A shelf in a robot's medicine cabinet rests on its two ends, and its long rear edge stops 38 mm short of the side wall, so two supports on that wall hold the edge up from below. From the shelf's underside downward, the 2 mm aluminium wall has a pair of 5.5 mm holes at 22 and 50 mm for each support, whose screws go in from outside. Trays on the cabinet floor come up to 100 mm below the shelf. Each support takes at most 75 N, wherever the shelf presses on it. It's a dry, closed space, and the yearly need is 400.

The screws come from outside, so the thread has to be in the support itself. I press two M5 self-clinching nuts into 6.4 mm holes, 28 mm apart.

The shape is a plain L, 24 mm wide, in 3 mm S235, laser cut, bent once, tumbled and zinc plated. The arm is 65 mm long, so 27 mm of it lie under the shelf. The upright is 62 mm high and stays well above the trays below.

The worst place for 75 N is the arm's tip: 75 × 63.5 = 4,760 N mm. The weakest section is the upright at the upper nut, where 24 − 6.4 = 17.6 mm of width remain. It sees 4,760 / 26.4 = 180 N/mm², below the steel's 235. A 2 mm sheet would reach about 400 there and bend, so 3 mm it is.

The model, in build123d:

```python
"""Shelf bracket. z counts up from the ground under the robot, and the shelf's underside is at SHELF_LEVELS[0], 672.
The wall's inner face is at x = 0, and the arm points to -x."""

from build123d import *

PLATE = 3
CLINCH_HOLE = {3: 4.2, 4: 5.4, 5: 6.4}
BRACKET_SCREW_Z = (622, 650)
SHELF_LEVELS = (672, 865)
Z = Vector(0, 0, 1)
ADD, CUT = Mode.ADD, Mode.SUBTRACT


def at_x(x):
    return Plane.YZ.offset(x)


def at_y(y):
    return Plane.XZ.offset(-y)


def grow(sketch, plane, depth, mode):
    extrude(sketch, amount=depth, dir=tuple(map(abs, plane.z_dir)), mode=mode)


def pins(plane, points, d, depth, mode=ADD):
    with BuildSketch(plane) as circles:
        with Locations(*points):
            Circle(d / 2)
    grow(circles.sketch, plane, depth, mode)


def holes(plane, points, d, depth):
    pins(plane, points, d, depth, CUT)


def bent_line(points, radii):
    start = points[0]
    for before, corner, after, r in zip(points, points[1:], points[2:], radii):
        a, b = (corner - before).normalized(), (after - corner).normalized()
        setback = r * a.cross(b).length / (1 + a.dot(b))
        Line(start, corner - a * setback)
        start = corner + b * setback
        TangentArc(corner - a * setback, start, tangent=a)
    Line(start, points[-1])


def folded(plane, path, t, depth, inside=None):
    """A bent strip. The metal lies to the left of the path; the usual inside radius is one thickness."""
    inside = inside or t
    near = [Vector(p) for p in path]
    left = [Z.cross(b - a).normalized() for a, b in zip(near, near[1:])]
    far = [p + (a + b) * (t / (1 + a.dot(b))) for p, a, b in zip(near, left[:1] + left, left + left[-1:])]
    radii = [inside + t if a.cross(b).Z > 0 else inside for a, b in zip(left, left[1:])]
    with BuildSketch(plane) as section:
        with BuildLine():
            bent_line(near, radii)
            bent_line(far, [2 * inside + t - r for r in radii])
            Line(near[0], far[0])
            Line(near[-1], far[-1])
        make_face()
    grow(section.sketch, plane, depth, ADD)


with BuildPart() as bracket:
    folded(at_y(-12), [(0, BRACKET_SCREW_Z[0] - 12), (0, SHELF_LEVELS[0]), (-65, SHELF_LEVELS[0])], PLATE, 24)
    holes(at_x(0), [(0, z) for z in BRACKET_SCREW_Z], CLINCH_HOLE[5], -PLATE)

result = bracket.part
```
